Between a finger's root and the lower palm, the pull string of our robotic hand needs a long guide. Two are fitted per hand, for the middle and ring fingers, which makes 60 a year.

Measure down from the root crease. The first 5 mm must stay free for the folding finger. The next guide begins at 83 mm, and its mouth for the middle finger's string lies 9 mm to the side of this guide's line. The string should not turn sharply between the two. Neighbouring string lines run at least 16 mm away on either side, with guides 11 mm wide.

The palm is flat, smooth polypropylene. The string is 1 mm braided line; it slides at each closing and pulls up to 38 N if the motor stalls.

The length settles itself between two wishes: guide the string far, yet leave it room to shift 9 mm sideways. At 55 mm, starting 6 to 8 mm below the crease, the strip leaves about 22 mm of free run, and the string turns about 22 degrees. Another 10 mm of strip would make that about 37 degrees, with more rubbing at the mouths.

I route it from 3 mm twin-wall polypropylene with the flutes lengthwise, because the sheet brings a straight smooth channel and welds to the palm. Three closed flutes make it 11 mm wide, which leaves 5 mm to a neighbour of the same width at the closest spacing. The string takes the middle flute, 3.18 x 2.36 mm inside. The plain underside gives room for a row of weld spots, whose strength at a 38 N pull is still to be tested.

CAD program (CadQuery, mm):

```python
"""Palm strip. The origin is the middle of its outer face: the underside, welded to the palm, is at z = -3,
and the finger's root crease lies 34 to 35 mm away toward +y."""

import math
import cadquery as cq

SHEET = 3
WALL = 0.32
PITCH = 3.5  # from rib to rib
FLUTE_W = PITCH - WALL
GUIDE_W = 11
STRIP_L = 55


def twin_wall(w, h, rib):
    """A blank of the sheet, its flutes along y, with a rib at x = rib."""
    blank = cq.Workplane("XY").rect(w, h).extrude(-SHEET)
    flutes = range(math.floor((-w / 2 - rib) / PITCH), math.ceil((w / 2 - rib) / PITCH))
    cores = (
        cq.Workplane("XY", origin=(0, 0, -SHEET / 2))
        .pushPoints([(rib + (k + 0.5) * PITCH, 0) for k in flutes])
        .box(FLUTE_W, h + 2, SHEET - 2 * WALL)
    )
    return blank.cut(cores)


length = STRIP_L

result = twin_wall(GUIDE_W, length, PITCH / 2)
```
